- Job: carries a robot's column and spreads its load over a concrete floor.
- The column is a steel box, 710 × 680 mm outside with 10 mm walls, welded on at the centre.
- Eight upright ribs, 12 mm thick, are welded on too. Two stand at each column face, 255 mm either side of its centreline, and reach 200 mm out.
- Floor anchors are M20 with 37 mm washers. Pull on each: 10 kN at most.
- Overturning moment: 20 kN m, from any side.
- Room: a circle of 1.9 m round the column's centre.
- Wet floor with release agent; moved to a new site every year or two.
- 1,000 a year.

The anchors need a long lever, and the ribs need free floor beside them. I use a square with its corners on the column's centrelines, 900 mm out before they are rounded to 110 mm. Each corner takes three anchors, at 770 and 660 mm, well beyond the rib tips at 555 mm.

Opposite groups are 1.39 m apart, so 20 kN m pulls 14.4 kN on a corner, or 4.8 kN an anchor. If one fails, the other two carry 7.2 kN each.

That corner bends the plate at the column's face: 14.4 kN × 342 mm over the 680 mm that the column holds. At 25 mm thick this gives 70 MPa, without counting the ribs.

S235 welds easily. The laser cuts the outline and the twelve holes in one setting. They are 26 mm, so that anchors drilled slightly off still fit. Paint follows the welding.

The model, in FreeCAD:

```python
"""Foot plate. z = 0 is the top of the pedestal, 890 mm above the floor."""

import math
import FreeCAD as App
import Part
from FreeCAD import Vector

PEDESTAL_H = 890


def polar(r, degrees):
    return r * math.cos(math.radians(degrees)), r * math.sin(math.radians(degrees))


def circle(count, d):
    return [polar(d / 2, 360 * k / count) for k in range(count)]


SLAB_T = 25
FOOT_REACH = 900
CORNER_R = 110
ANCHOR_D = 26
ANCHORS = [polar(math.hypot(x, y), a + math.degrees(math.atan2(y, x)))
           for a in range(0, 360, 90)
           for x, y in ((770, 0), (660, 125), (660, -125))]

points = [Vector(x, y, -PEDESTAL_H) for x, y in circle(4, 2 * FOOT_REACH)]
outline = Part.Face(Part.makePolygon(points + points[:1]))
plate = outline.extrude(Vector(0, 0, SLAB_T))

corners = [e for e in plate.Edges if e.BoundBox.ZLength > SLAB_T / 2]
plate = plate.makeFillet(CORNER_R, corners)

holes = [Part.makeCylinder(ANCHOR_D / 2, SLAB_T + 2, Vector(x, y, -PEDESTAL_H - 1)) for x, y in ANCHORS]
result = plate.cut(holes)
Part.show(result)
```
